- Job: join a robot's last joint to its tool flange, and house a small circuit board, a socket and a push button.
- Datum: the joint's output face, z = 0.
- Joint side: a plate with its top at z 2 and a Ø67.96 rim, whose shoulder is at z −2.3. Eight M3 on Ø49 from 22.5° go through it into the joint; a 3 mm dowel at 11° stands 1 mm proud.
- Tool side: flange at z 25.7, with a Ø59.96 pilot 3.5 deep, twelve M3 on Ø67 from 0°, and a slot for a 3 mm dowel at 15°.
- Socket at 0° and button at 180°, both M8 × 1, centred at z 13.2, with collars up to Ø12.
- Board: Ø50, on four standoffs with M2.5 studs on Ø36 from 45°.
- Wires and their Ø16.3 guide pass the middle.
- Loads: 58 N m twist or tilt, 8 kg payload.
- Quantity: 150 a year.

Everything here sits round one axis, so the collar is turned from 6061 bar, then cross-drilled and anodised. It is a cup: Ø74 outside, Ø60 inside, with a 4 mm floor.

The floor lies on the plate, and a Ø68 recess centres it on the rim. The eight M3 clamp it through to the joint: 8 × 2.83 kN × 0.15 × 24.5 mm = 83 N m by friction, against 58. The same floor takes the standoffs' threads, and a Ø20 hole passes the wires.

The 7 mm wall puts the flange's M3 threads in its middle, with 2 mm on either side. They are only 5 deep, because the drill's tip ends 1.2 mm above the M8 holes at 0° and 180°. Flat Ø13 spot-faces, 1 mm deep, give socket and button a seat on the round wall. The flange's dowel gets a blind hole in the top face.

The part in FreeCAD (millimetres):

```python
"""Collar."""

import FreeCAD as App
import Part
from FreeCAD import Vector

WRIST_LENGTH = 153  # the forearm's axis to J5, and J4 to J6
TOOL_LENGTH = 128  # J5 to the tool face
PITCH = {2.5: 0.45, 3: 0.5, 8: 1}
CLEARANCE = {3: 3.4}
PILOT = 1.5  # depth of the centring steps
DOWEL = 3
DOWEL_LENGTH = 6
POST_SCREW = 2.5
SENSOR_GAP = 1.5

# The small module's sizes, with the heights of its stack worked out
flange_t, spline_w, cup, shoulder = 8, 7.5, 21.3, 5
roller_w, clamp_t, sensor_t = 10, 5, 8
rim_pcd, rim_screw, rim_bolts, rim_dowel = 49, 3, 8, 11
spline_z = flange_t - PILOT
cup_z = spline_z + spline_w + cup
roller_z = cup_z + shoulder
clamp_z = roller_z + roller_w
front_z = clamp_z + clamp_t
output_z = front_z + SENSOR_GAP + sensor_t

neck_x, neck_width, mount_z = 48, 15, 27.5
COLLAR_R, COLLAR_BORE, COLLAR_FLOOR, COLLAR_LIP, TOOL_BELL_PLATE = 37, 60, 4, 68, 2
FLANGE_T = 7.5
FLANGE_PCD = 67
FLANGE_SCREWS = 12
TOOL_BOSS_H = 2.5
FLANGE_DOWEL_ANGLE = 180 / FLANGE_SCREWS  # between two screws
TOOL_SOCKET_Z, TOOL_SOCKET_ANGLE, TOOL_SOCKET_THREAD = 105.5, 0, 8
BUTTON_ANGLE, BUTTON_THREAD = 180, 8  # for guiding by hand
TOOL_POST_PCD = 36
TOOL_CABLE_HOLE = 20
COLLAR_SEAT = 1
POLISHED_END = WRIST_LENGTH - neck_x - neck_width  # along a wrist's axis
WRIST_OUTPUT = mount_z + output_z
COLLAR_END = TOOL_LENGTH - TOOL_BOSS_H - FLANGE_T
BEND = App.Rotation(Vector(0, 1, 0), 90)
FLIP = App.Rotation(Vector(1, 0, 0), 180)


def revolved(points):
    """A half section (r, z), revolved about z."""
    corners = [Vector(r, 0, z) for r, z in points]
    face = Part.Face(Part.makePolygon(corners + corners[:1]))
    return face.revolve(Vector(0, 0, 0), Vector(0, 0, 1), 360)


def around(r, angles, z, rotation):
    return [App.Placement(Vector(0, 0, 0), App.Rotation(Vector(0, 0, 1), a)) * App.Placement(Vector(r, 0, z), rotation)
            for a in angles]


def circle_of(pcd, angles, z=0, facing=1):
    """Places on a bolt circle; their z points the way a screw's head does."""
    return around(pcd / 2, angles, z, FLIP if facing < 0 else App.Rotation())


def spaced(count, start=0):
    return [(k + start) * 360 / count for k in range(count)]


def radial(r, angles, z):
    return around(r, angles, z, BEND)


def drilled(places, steps, through=True):
    """Holes that go down from their places, in steps of (radius, depth)."""
    points, top = [(0, 0.2)], 0.2
    for r, depth in steps:
        points += [(r, top), (r, -depth)]
        top = -depth
    points.append((0, top - (0 if through else 0.6 * steps[-1][0])))
    hole = revolved(points)
    return [hole.transformed(place.toMatrix()) for place in places]


def tapped(places, size, depth):
    core = round((size - PITCH[size]) * 20) / 20
    return drilled(places, [(size / 2, depth), (core / 2, depth + 3 * PITCH[size])], through=False)


def reamed(places, d, depth):
    return drilled(places, [(d / 2, depth), (d / 2 - 0.1, depth + 0.6)], through=False)


low = POLISHED_END - WRIST_OUTPUT + 0.2
floor = TOOL_BELL_PLATE + COLLAR_FLOOR
top = COLLAR_END - WRIST_OUTPUT
wall = COLLAR_R - COLLAR_BORE / 2


def collar_section():
    """The half section (r, z) with its outside corners chamfered."""
    cable, lip, bore = TOOL_CABLE_HOLE / 2, COLLAR_LIP / 2, COLLAR_BORE / 2
    return [(cable, TOOL_BELL_PLATE + 0.6), (cable + 0.6, TOOL_BELL_PLATE),
            (lip, TOOL_BELL_PLATE),
            (lip, low + 0.5), (lip + 0.5, low),
            (COLLAR_R - 0.3, low), (COLLAR_R, low + 0.3),
            (COLLAR_R, top - 0.3), (COLLAR_R - 0.3, top),
            (bore + 0.5, top), (bore, top - 0.5),
            (bore, floor),
            (cable + 0.6, floor), (cable, floor - 0.6)]


def collar_holes():
    socket_z = TOOL_SOCKET_Z - WRIST_OUTPUT
    holes = drilled(circle_of(rim_pcd, spaced(rim_bolts, 0.5), floor), [(CLEARANCE[rim_screw] / 2, COLLAR_FLOOR + 0.3)])
    holes += reamed(circle_of(rim_pcd, [rim_dowel], TOOL_BELL_PLATE, -1), DOWEL, DOWEL_LENGTH / 2 - TOOL_BELL_PLATE + 0.3)
    holes += drilled(circle_of(TOOL_POST_PCD, spaced(4, 0.5), floor), [(POST_SCREW / 2, COLLAR_FLOOR + 0.3)])
    holes += tapped(circle_of(FLANGE_PCD, spaced(FLANGE_SCREWS), top), 3, 5)
    holes += reamed(circle_of(FLANGE_PCD, [FLANGE_DOWEL_ANGLE], top), DOWEL, DOWEL_LENGTH / 2 + 0.3)
    for angle, thread in [(TOOL_SOCKET_ANGLE, TOOL_SOCKET_THREAD), (BUTTON_ANGLE, BUTTON_THREAD)]:
        holes += drilled(radial(COLLAR_R, [angle], socket_z), [(13 / 2, COLLAR_SEAT), (thread / 2, wall + 0.3)])
    return holes


collar = revolved(collar_section()).cut(collar_holes())

result = collar
Part.show(result)
```
